- Stands between the two plates of a drone's hub, over a landing leg, and makes both plates share the leg's load.
- Datum: the leg's axis at the hub's underside, x outboard, y forward. Heights are from the lower plate's top face.
- The plates stand 50 mm apart. Both have 4.5 mm holes at x = −2 and −27, y = ±21. M4 screws run from above the upper plate through both into the leg's bracket below.
- An arm's block begins at x = 15.
- The arm's leads cross this spot in the x direction, 29 to 41 mm up, and are threaded through with a 16 × 8 mm plug on.
- Load: a one-sided landing pushes 568 N upward, 129 mm outboard of the datum.
- Under a rain cover, but open to spray from below. Two per aircraft, 200 a year.

The landing load makes 568 × 0.129 = 73 N m. Spread over plates 52 mm apart, middle to middle, that is a pull and a push of 1.4 kN. Four loose spacers would lean over together under it, so the tower is a closed box, milled from 6061.

It measures 34 × 51 mm, is 50 high and has 2 mm walls. The corners stay solid, 9 mm across, round the 4.5 mm screw holes, so the screws clamp the plates on metal.

The load acts in the x direction, so the two walls that run along x carry it as shear: 1.4 kN over 2 × 34 × 2 mm is about 10 MPa. I leave those whole. The leads go through the other two walls, by a 24 mm round window centred 33 mm up. The plug is 17.9 mm across its corners and passes. The leads pass within 4 mm of the windows' edges, and on a sharp edge a shaking lead can chafe through. So these edges are rounded by 0.5 mm, inside and outside. The rounding needs flat wall out to 12.5 mm from the window's centre. The inside's corners beside the windows therefore have a radius of 3.5 mm, which keeps the wall flat to 13 mm; with 4.5 mm the flat would end at 12 mm, right at the window's edge.

The inside is milled from both ends and the windows from the side. From there a double-sided rounding cutter also reaches all four edges.

CAD program (CadQuery, mm):

```python
"""Leg tower."""

import cadquery as cq

CLEAR = {2.2: 2.6, 2.5: 2.9, 2.9: 3.4, 3: 3.4, 4: 4.5}  # clearance hole for each screw
HUB_GAP = 50
LEG_SCREWS = [(x, y) for x in (-2, -27) for y in (21, -21)]
TOWER_BOSS, TOWER_WALL, TOWER_WINDOW, TOWER_WINDOW_Z = 9, 2, 24, 33  # a box between the plates takes each leg's moment


def rounded_block(x, width, length, radius):
    return (
        cq.Workplane("XY", origin=(x, 0, 0))
        .rect(width, length)
        .extrude(HUB_GAP)
        .edges("|Z")
        .fillet(radius)
    )


def make_leg_tower():
    """Ties both plates together over a leg's bracket; the side arm's cables pass its windows."""
    (x0, y0), (x1, y1) = min(LEG_SCREWS), max(LEG_SCREWS)
    width, length, rim = x1 - x0, y1 - y0, TOWER_BOSS - 2 * TOWER_WALL
    middle = (x0 + x1) / 2
    screw_holes = cq.Workplane("XY").pushPoints(LEG_SCREWS).circle(CLEAR[4] / 2).extrude(HUB_GAP)
    windows = (
        cq.Workplane("YZ", origin=(middle, 0, TOWER_WINDOW_Z))
        .circle(TOWER_WINDOW / 2)
        .extrude(width, both=True)
    )
    return (
        rounded_block(middle, width + TOWER_BOSS, length + TOWER_BOSS, TOWER_BOSS / 2)
        .cut(rounded_block(middle, width + rim, length - TOWER_BOSS, 3.5))  # leaves flat wall round the windows for their rounded edges
        .cut(rounded_block(middle, width - TOWER_BOSS, length + rim, 4.5))
        .cut(screw_holes)
        .cut(windows)
        .edges(cq.selectors.RadiusNthSelector(-1))
        .fillet(0.5)
    )


result = make_leg_tower()
```
